Housing between a robot's roll axis (x, forward) and its bend axis (y), which cross at the datum.

- Rear: a reducer's output face at x = -282, 176 mm register, twelve M8 on a 158 mm circle, at 10, 30 and 50° above and below the y axis on either side. Its case is 216 mm across, and takes an 8 mm zeroing pin on a 200 mm circle, 30° below +y; the forearm's end face lies at x = -304.
- Near side: a second reducer at y = -108, 236 mm pilot, twelve M10 on a 276 mm circle.
- Far side: a bearing of 75 mm bore, y = 66 to 82, then an oil seal that runs on the same 75 mm, y = 82.5 to 87.5.
- Inside: 90 mm bearings whose inner faces lie 55 mm from the datum, one to the rear and one to the near side, the near one held by a ring with four M6 on a 106 mm circle; two 47 mm bearings on y, from 44 to 58 and 74 to 88.
- The hand bends ±120° and meets rubber stops at 123°, centred at x = -238, z = ±95.
- Peak bending torque 1,900 N m. Bevel gears in oil, wash water outside.
- 150 a year.

Five bearing seats and two reducer faces must stay true to one crossing point, so one casting holds them all. Ductile iron expands with the steel rings; in aluminium a 90 mm seat would open by some 0.04 mm over 40 K.

The neck is narrow, about 110 by 112 mm round a 90 mm bore. At 1,900 N m it sees roughly 12 MPa, so 10 mm of wall is enough.

The rear flange has a skirt that reaches over the reducer's case to within 1 mm of the forearm, which keeps spray off the joint. The 8 mm hole for the zeroing pin has to go right through the flange to reach the case, and left open it would let spray in behind the skirt. An 8 mm rubber plug therefore closes it whenever the pin is out. Its 12 mm head lies on the front of the flange, and its 15 mm stem ends inside the 26 mm of iron, clear of the case, past which the flange turns. The near side widens into a drum flange of 310 mm for the M10 circle. On the far side a hollow trunnion carries the 75 mm bearing outside and one 47 mm seat inside, with the other at its root, which keeps the wrist narrow.

Two lugs on the neck take the stops. Sand casting with a core forms the oil space; seats and faces are milled.

CAD program (FreeCAD, mm):

```python
"""Wrist body."""

import math

import FreeCAD as App
import Part
from FreeCAD import Vector

FORE_L = 1680
ZERO_PIN = 8
STOCK = 3  # on the machined faces of castings
PRESS = 0.02
LEAD = 0.5
PITCH = {3: 0.5, 4: 0.7, 6: 1, 8: 1.25, 10: 1.5, 12: 1.75, 16: 2, 20: 2.5, 24: 3}
TAP_DRILL = {3: 2.5, 4: 3.3, 6: 5, 8: 6.8, 10: 8.5, 12: 10.2, 16: 14, 20: 17.5, 24: 21}
CLEAR = {3: 3.4, 4: 4.5, 6: 6.6, 8: 9, 10: 11, 12: 13.5, 16: 17.5, 20: 22}
FINE = {6: 1, 10: 1, 20: 1.5}  # pitches of oil and grease ports, DIN 3852
TIP_X, TIP_D = (1338, 1376), 228
RV4_D = 216
RV4_PCD = 200
RV4_OUT = 176
RV4_OUT_PCD = 158
RV4_FACE = 282
NECK_ROWS = [(-264, -70, 70, -70, 70, 66), (-215, -56, 56, -57, 57, 34), (-150, -55, 55, -56, 56, 22), (-100, -60, 56, -60, 60, 22), (-30, -62, 58, -64, 64, 22)]
NECK_X, NECK_BOLTS = 262, [m + a for m in (0, 180) for a in (-50, -30, -10, 10, 30, 50)]
NECK_BUFFER, NECK_BUFFER_SLOPE = (-238, 95), 33  # the hand's pads land flat on these at 123 degrees
RV5_D = 304
RV5_PILOT = 236
RV5_PCD = 276
RV5_SEAT = 108
FAR_Y = (66, 120)
MITRE_BEARING = 55  # from the wrist centre
LARGE_MITRE_END = 73
CROSS_BEARINGS = (44, 74)
RETAINERS = {5: (82, 106), 6: (55, 76)}
X, Y, Z = Vector(1, 0, 0), Vector(0, 1, 0), Vector(0, 0, 1)


def polar(r, degrees):
    return r * math.cos(math.radians(degrees)), r * math.sin(math.radians(degrees))


def facing(way, x=0, y=0, z=0):
    """The placement at a point that looks along way."""
    x_dir = Y if abs(way.x) > 0.5 else X
    return App.Placement(Vector(x, y, z), App.Rotation(x_dir, way.cross(x_dir), way))


def ring(place, pcd, count, start=0):
    """Places on a bolt circle: so many evenly, or at the angles listed."""
    angles = [start + 360 * k / count for k in range(count)] if isinstance(count, int) else count
    return [place * App.Placement(Vector(*polar(pcd / 2, a), 0), App.Rotation()) for a in angles]


def oblong(x, y0, y1, z0, z1, r):
    """A closed wire across x, with rounded corners."""
    k = r * (1 - math.sqrt(0.5))
    corners = [
        ((y0, z0 + r), (y0 + k, z0 + k), (y0 + r, z0)),
        ((y1 - r, z0), (y1 - k, z0 + k), (y1, z0 + r)),
        ((y1, z1 - r), (y1 - k, z1 - k), (y1 - r, z1)),
        ((y0 + r, z1), (y0 + k, z1 - k), (y0, z1 - r)),
    ]
    arcs = [[Vector(x, y, z) for y, z in corner] for corner in corners]
    edges = []
    for this, after in zip(arcs, arcs[1:] + arcs[:1]):
        edges.append(Part.Arc(*this).toShape())
        edges.append(Part.LineSegment(this[-1], after[0]).toShape())
    return Part.Wire(edges)


def broken(profile):
    """The corners of a turned profile whose points are (diameter, z) or (diameter, z, chamfer)."""
    points, out = [Vector(p[0] / 2, 0, p[1]) for p in profile], []
    for k, p in enumerate(profile):
        if len(p) > 2:
            for q in (points[k - 1], points[(k + 1) % len(points)]):
                out.append(points[k] + (q - points[k]).normalize() * p[2])
        else:
            out.append(points[k])
    return out


def spun(profile, place):
    """A turned solid about the z axis of a placement."""
    points = broken(profile)
    solid = Part.Face(Part.makePolygon(points + points[:1])).revolve(Vector(0, 0, 0), Z, 360)
    solid.Placement = place
    return solid


def smooth(rows, count=13):
    """Rows at even steps, on curves through the given ones that never overshoot."""
    rates = [[(v - u) / (b[0] - a[0]) for u, v in zip(a, b)] for a, b in zip(rows, rows[1:])]
    slopes = [rates[0], *([2 * p * q / (p + q) if p * q > 0 else 0 for p, q in zip(a, b)] for a, b in zip(rates, rates[1:])), rates[-1]]
    out = []
    for i in range(count):
        x = rows[0][0] + (rows[-1][0] - rows[0][0]) * i / (count - 1)
        k = max(j for j in range(len(rows) - 1) if rows[j][0] <= x)
        h = rows[k + 1][0] - rows[k][0]
        t = (x - rows[k][0]) / h
        out.append([(1 + 2 * t) * (1 - t) ** 2 * a + t * (1 - t) ** 2 * h * p + t * t * (3 - 2 * t) * b + t * t * (t - 1) * h * q
                    for a, b, p, q in zip(rows[k], rows[k + 1], slopes[k], slopes[k + 1])])
    return out


def spigot(at, d, high, outer, lead=LEAD):
    """Clears the space round a boss, and the face round it."""
    return [spun([(d, 0), (outer, 0), (outer, high + 1), (d - 2 * lead - 2, high + 1), (d, high - lead)], at)]


def faced(at, d):
    return [spun([(0, 0), (d, 0), (d, STOCK + 1), (0, STOCK + 1)], at)]


def bored(mouth, d, depth, lead=LEAD):
    """A fitting bore."""
    rim = [(d, -lead), (d + 2 * lead, 0)] if lead else [(d, 0)]
    return [spun([(0, -depth), (d, -depth), *rim, (0, 0)], mouth)]


def drilled(at, d, depth, size=0, thread=0):
    """Drilled holes, opened to the size of the thread as far as it goes."""
    step = [(d, -thread), (size, -thread)] if thread else []
    profile = [(0, -depth - 0.3 * d), (d, -depth), *step, (size if thread else d, 1), (0, 1)]
    return [spun(profile, place) for place in at]


def tapped(at, size, depth):
    return drilled(at, TAP_DRILL[size], depth + 3 * PITCH[size], size, depth)


def ported(at, depth, size=10):
    """Ports for plugs and nipples."""
    return drilled(at, size - FINE[size], depth + 3 * FINE[size], size, depth)


def cleared(at, size, depth):
    return drilled(at, CLEAR[size], depth + 2)


def neck_buffer_seat(s):
    x, z = polar(1, s * NECK_BUFFER_SLOPE)
    return facing(Vector(x, 0, z), NECK_BUFFER[0], 0, s * NECK_BUFFER[1])


def cross_bearing_cuts(x):
    """Two sliding seats for 6204 bearings, with a shoulder between them; the inner one takes the mitre gear's thrust."""
    return {"inner bearing": bored(facing(-Y, x, CROSS_BEARINGS[0] - 1), 47, 15, 0), "outer bearing": bored(facing(Y, x, CROSS_BEARINGS[1] + 14), 47, 14.2)}


def retainer_holes(axis, seat):
    return ring(seat, RETAINERS[axis][1], 4, 45)


WRIST_BODY_CUTS = {
    "flange face": faced(facing(-X, TIP_X[1] + 1 - FORE_L), TIP_D + 6),
    "skirt": bored(facing(-X, -RV4_FACE - 6 - 16), RV4_D + 2, 16, 0),
    "flange pilot": bored(facing(-X, -RV4_FACE - 6), RV4_OUT, 6),
    "neck": bored(facing(-X, -RV4_FACE), 90, RV4_FACE - MITRE_BEARING),
    "drum face": faced(facing(-Y, y=-RV5_SEAT), RV5_D + 12),
    "drum pilot": bored(facing(-Y, y=-RV5_SEAT), RV5_PILOT, RV5_SEAT - LARGE_MITRE_END),
    "drum bearing": bored(facing(-Y, y=-LARGE_MITRE_END), 90, LARGE_MITRE_END - MITRE_BEARING),
    "trunnion end": faced(facing(Y, y=CROSS_BEARINGS[1] + 14), 90),
    "trunnion": spigot(facing(Y, y=FAR_Y[0]), 75 + PRESS, CROSS_BEARINGS[1] + 14 - FAR_Y[0], 120),
    **cross_bearing_cuts(0),
    "screws": cleared(ring(facing(X, -NECK_X), RV4_OUT_PCD, NECK_BOLTS), 8, RV4_FACE - NECK_X),
    "reducer": tapped(ring(facing(-Y, y=-RV5_SEAT), RV5_PCD, 12), 10, 24),
    "buffers": tapped([neck_buffer_seat(s) for s in (1, -1)], 8, 17),
    "retainer": tapped(retainer_holes(5, facing(-Y, y=-LARGE_MITRE_END)), 6, 14),
    "zero": drilled(ring(facing(X, -NECK_X), RV4_PCD, 1, -30), ZERO_PIN, 30),  # through to the reducer's case; a rubber plug closes it when the pin is out
    "oil": ported([facing(X, 78)], 20),  # body and hand are one oil bath
}


def wrist_body_outside():
    body = Part.makeLoft([oblong(*row) for row in smooth(NECK_ROWS)], True, False, False, 8)
    flange = spun([(0, TIP_X[1] - FORE_L - 2), (TIP_D, TIP_X[1] - FORE_L - 2), (TIP_D, -NECK_X, 7), (0, -NECK_X)], facing(X))
    drum = spun([(0, -CROSS_BEARINGS[1] - 14 - STOCK), (81, -CROSS_BEARINGS[1] - 14 - STOCK), (82, -62), (156, -62, 10), (156, 44), (190, 58),
                 (RV5_PILOT + 22, 60, 10), (RV5_PILOT + 24, RV5_SEAT - 20, 4), (RV5_D + 6, RV5_SEAT - 20, 4), (RV5_D + 6, RV5_SEAT + STOCK), (0, RV5_SEAT + STOCK)], facing(-Y))
    body = body.fuse(flange).removeSplitter()
    body = body.fuse(drum).removeSplitter()
    for s in (1, -1):
        top, low = (neck_buffer_seat(s).multVec(Vector(0, s * v, 0)) for v in (24, -46))
        corners = [(top.x, top.z), (low.x, low.z), (low.x, s * 48), (-NECK_X - 10, s * 48), (-NECK_X - 10, top.z - s * 6)]
        points = [Vector(x, -30, z) for x, z in corners]
        pad = Part.Face(Part.makePolygon(points + points[:1])).extrude(Vector(0, 60, 0))
        body = body.fuse(pad).removeSplitter()
    return body


def wrist_body_rooms():
    return [
        spun([(0, -110), (41, -110), (41, 1 - CROSS_BEARINGS[0]), (124, 1 - CROSS_BEARINGS[0], 8), (124, 46, 8), (84, 46), (84, 130), (0, 130)], facing(-Y)),
        Part.makeCylinder(84 / 2, 310, Vector(-330, 0, 0), X),
    ]


piece = wrist_body_outside()
for room in wrist_body_rooms():
    piece = piece.cut(room)
for tools in WRIST_BODY_CUTS.values():
    piece = piece.cut(tools)

result = piece.removeSplitter()
Part.show(result)
```
